A removable dust bin has a fan inside, fed through two sliding contacts. Design the contact on the bin. Datum: its screw's axis at the face of the plastic boss, which looks down; y forward, z up, in mm.
- Fixed by one 2.2 screw from below; a wire is soldered beside it.
- It passes up through a slot in the bin's roof, 6.5 wide, from y −5.85 to −4.35, at z 2.5 to 5.
- Above the roof the bin's wall stands behind the contact, at y −5.9 at z 17.
- A rounded spring finger on the robot meets it at z 17 and presses aft. In use the bin moves 0.5 either way.
- Contact force at least 1 N in every position; 14.4 V, 0.3 A running, 1.2 A at stall.
- Nothing above z 19.
- Dusty; the bin comes out daily. 1,000,000 a year.

Daily wiping and a lasting spring force call for phosphor bronze, nickel plated. A strip 0.3 mm thick and 6 mm wide is stamped in a progressive die with one bend, of 0.9 mm inner radius.

The foot has a 2.5 mm hole for the screw. The blade rises 5.8 mm behind it, through the slot, and ends at z 18.7. That leaves 1.7 mm above the finger's place of contact for its wipe.

The drawn shape is the fitted one, upright and about 0.1 mm ahead of the bin's wall at the finger's height. The die leaves the blade leaning 7 degrees forward, about 2.1 mm at the finger's height. Blade and foot together give about 1.7 mm per newton, so pressing it upright takes about 1.2 N, at about 190 MPa per newton. It then comes to rest on the wall, which keeps a hard push from bending it for good.

The model, in OpenSCAD:

```openscad
/*
Bin contact. Its origin lies on the screw's axis at the underside of the foot,
0.3 below the boss's face, so z is 0.3 more here than in the brief.
*/

$fn = 96;
eps = 0.01;

CLEAR = 2.5;  // for the 2.2 thread-forming screw
BIN_STEP = -105;
BIN_CONTACTS = [for (s = [1, -1]) [s * 11, -99]];
LEAF_T = 0.3;
LEAF_W = 6;
LEAF_BEND = 3 * LEAF_T;
BLADE_BACK = BIN_STEP + 0.2;
BLADE_H = 19;
FOOT_END = 3.5;

function arc(centre, r, from, to, steps = $fn / 4) =
    [for (i = [0 : steps])
        let (a = from + (to - from) * i / steps)
        centre + r * [cos(a), sin(a)]];

// The strip's side view, as points (y, z).
module leaf_profile(reach) {
    outer = LEAF_BEND + LEAF_T;
    centre = [outer - reach, outer];
    polygon(concat(
        [[FOOT_END, 0]],
        arc(centre, outer, 270, 180),
        [[-reach, BLADE_H], [LEAF_T - reach, BLADE_H]],
        arc(centre, LEAF_BEND, 180, 270),
        [[FOOT_END, LEAF_T]]
    ));
}

// An upright leaf, whose back stands this far behind the screw.
// Its foot lies round the screw, and it rises from the heel behind it.
module upright_leaf(reach) {
    difference() {
        rotate([90, 0, 90])
            linear_extrude(LEAF_W, center = true)
                leaf_profile(reach);
        translate([0, 0, -eps])
            cylinder(d = CLEAR, h = LEAF_T + 2 * eps);
    }
}

upright_leaf(BIN_CONTACTS[0][1] - BLADE_BACK);
```
